Heights run up from the underside of a fixed piston, with the breaker closed.
- A moving contact that carries 1250 A between two finger rings, and encloses the gas that blows out the arc.
- Fingers: 24 per ring, pressing inward on a 60 mm diameter at 4.5 to 9 mm and 119 to 123.5 mm.
- Travel: 66.5 mm down. It leaves the upper fingers after about 12 mm; they then sink 0.5 mm and must be spread again on closing.
- Piston: 54.4 mm, with a 55 mm guide band at 2.5 to 8 mm.
- Partition: enters from below; M50 x 1.5 from 84 to 94 mm, under it a 54.9 mm shoulder.
- Nozzle: 52.3 mm lip, 4 mm thick, standing at 120 mm, held down by an M54 x 1.5 ring whose collar starts at 135.4 mm.
- Gas above the partition reaches 15 bar.
- 10,000 operations; 3,000 a year.

The outside is a sliding contact and the inside a gas cylinder, so both have to be true to each other. I turn it from drawn copper tube, with jacket, bore and the partition's thread in one chucking, and silver it.

The fingers fix 60 mm outside and the guide band 55 mm inside. That 2.5 mm wall gives 452 mm², or 2.8 A/mm², and sees only 1.5 × 27.5 / 2.5 = 16.5 MPa at 15 bar.

The top ends at 135 mm with a bevel 1.5 mm deep and 5 mm long. It spreads the sunken fingers gently on closing. At the skirt, the bore opens to 56.2 mm to lead the piston's band in.

A thread with a shoulder at 84 mm takes the partition. An inner ledge, 48.5 mm in bore, carries the nozzle's lip at 120 mm. Above that, a relief 3 mm long lets the M54 thread be cut cleanly.

The model, in build123d:

```python
"""Puffer cylinder."""

from build123d import *

FINE = 1.5
RELIEF = 3
JACKET_D = 60
JACKET_BORE = 55
JACKET_L = 135
LEDGE_Z = 84
WALL_TOP = 94
WALL_THREAD = 50
LIP_Z = 120
RING_THREAD = 54
LIP_D = RING_THREAD - FINE
CYLINDER_OUT = [(JACKET_D - 2, 0), (JACKET_D, 3), (JACKET_D, JACKET_L - 5), (JACKET_D - 3, JACKET_L)]
CYLINDER_IN = [(JACKET_BORE + 1.2, 0), (JACKET_BORE, 2), (JACKET_BORE, LEDGE_Z), (WALL_THREAD, LEDGE_Z), (WALL_THREAD, WALL_TOP), (JACKET_BORE, WALL_TOP), (JACKET_BORE, LIP_Z - 2),
               (WALL_THREAD - FINE, LIP_Z - 2), (WALL_THREAD - FINE, LIP_Z), (LIP_D, LIP_Z), (LIP_D, LIP_Z + 2),
               (RING_THREAD + 0.4, LIP_Z + 2), (RING_THREAD + 0.4, LIP_Z + 2 + RELIEF), (RING_THREAD, LIP_Z + 2 + RELIEF), (RING_THREAD, JACKET_L)]


def outline(rows):
    """A face through the rows' corners, rounded where a row gives a radius."""
    with BuildSketch() as face:
        with BuildLine():
            Polyline(*[row[:2] for row in rows], close=True)
        make_face()
        for u, v, radius in (row for row in rows if len(row) == 3):
            fillet(face.vertices().sort_by_distance((u, v, 0))[0], radius)
    return face.sketch


def section(outside, inside=()):
    """Half section of a turned piece; solid if it has no inside."""
    inside = inside or [(0, outside[0][1]), (0, outside[-1][1])]
    return Plane.XZ * outline([(d / 2, *rest) for d, *rest in [*outside, *inside[::-1]]])


outside = CYLINDER_OUT
inside = CYLINDER_IN

with BuildPart() as piece:
    revolve(section(outside, inside), Axis.Z)

result = piece.part
```
